The breaker shows from outside whether its closing spring is charged. This arm senses it on a flywheel and works the pointer's crank.

Take the arm's axle, 15 mm thick, which it shares with the breaker's latches, as datum, x to the right and y up, seen from the front. The flywheel's centre is at (−72, 65). Its rim has a radius of 50 and steps in by 14 when the spring is charged. The flywheel runs 16 mm in front of the arm, so an 8 mm pin, 28 mm long and pressed in flush with the arm's back, reaches forward to it. The pin rides on the rim from below, 87 mm from the axle.

The pointer's crank lies in the arm's plane and pivots at (−142, −31). Its finger is 10 wide and ends in a round about (−116, −41). On the high rim the arm must hold that finger down against 38 N; at the step it must let it rise. The pin then presses on the rim with about 45 N. Spacers 20 mm across locate the arm on its axle. Make 1,500 a year.

The loads are small, and the hub, the pin's eye and the toe lie in one plane, so the arm is cut by laser from 4.76 mm mild steel. Its axle and pin holes are reamed.

It has an elbow. The first limb runs 87 mm to the pin, which puts the pin's centre 54 mm from the flywheel's: 50 for the rim and 4 for the pin. The second limb turns down to a toe at (−120, −28), whose 6 mm round lies on the crank's finger. When the pin drops into the step the arm swings about 9°, and the toe lifts away by some 20 mm.

The second limb is 12 mm wide. The 38 N on the toe act square to the crank's finger, along a line that passes 17 mm from the pin, so they bend the limb with 0.65 N m, which makes about 6 N/mm². The pin meets the rim 22 mm in front of the arm's middle, so its 45 N also twist the first limb with 1 N m, which makes about 9 N/mm² in shear. Mild steel bears both easily. The hub is 24 across, so the 20 mm spacers bear on it fully.

The part in CadQuery (millimetres):

```python
"""Feeler arm. Swings on the latches' axle: its pin rides the flywheel, and its toe holds the pointer's crank down."""

import math
import cadquery as cq


def polar(r, angle):
    return cq.Vector(r * math.cos(math.radians(angle)), r * math.sin(math.radians(angle)))


def heading(v):
    return math.degrees(math.atan2(v.y, v.x))


def asind(x):
    return math.degrees(math.asin(x))


PL5 = 4.76
CAM_AT = cq.Vector(28, 320)
AXLE_AT, AXLE_D = cq.Vector(100, 255), 15
LATCH_ARM_R = 6
FLYWHEEL_R = 50
FEELER_ARM = 87
FEELER_D = 8
FEELER_TOE = polar(123, 193)
AXLE_SPAN = (CAM_AT - AXLE_AT).Length
FEELER_PIN = polar(FEELER_ARM, heading(CAM_AT - AXLE_AT) + 90 - asind((AXLE_SPAN**2 + FEELER_ARM**2 - (FLYWHEEL_R + FEELER_D / 2) ** 2) / (2 * AXLE_SPAN * FEELER_ARM)))


def arm(p, r1, q, r2):
    """A plate bounded by two circles and their tangents."""
    way, lean = heading(q - p), 90 - asind((r1 - r2) / (q - p).Length)
    a, b, c, d = p + polar(r1, way - lean), q + polar(r2, way - lean), q + polar(r2, way + lean), p + polar(r1, way + lean)
    return (
        cq.Workplane("XY")
        .moveTo(a.x, a.y)
        .lineTo(b.x, b.y)
        .threePointArc(q + polar(r2, way), c)
        .lineTo(d.x, d.y)
        .threePointArc(p - polar(r1, way), a)
        .close()
        .extrude(PL5)
    )


feeler = (
    arm(cq.Vector(0, 0), 12, FEELER_PIN, 8.5)
    .union(arm(FEELER_PIN, LATCH_ARM_R, FEELER_TOE, LATCH_ARM_R))
    .pushPoints([(0, 0)])
    .circle(AXLE_D / 2)
    .cutThruAll()
    .pushPoints([(FEELER_PIN.x, FEELER_PIN.y)])
    .circle(FEELER_D / 2)
    .cutThruAll()
)

result = feeler
```
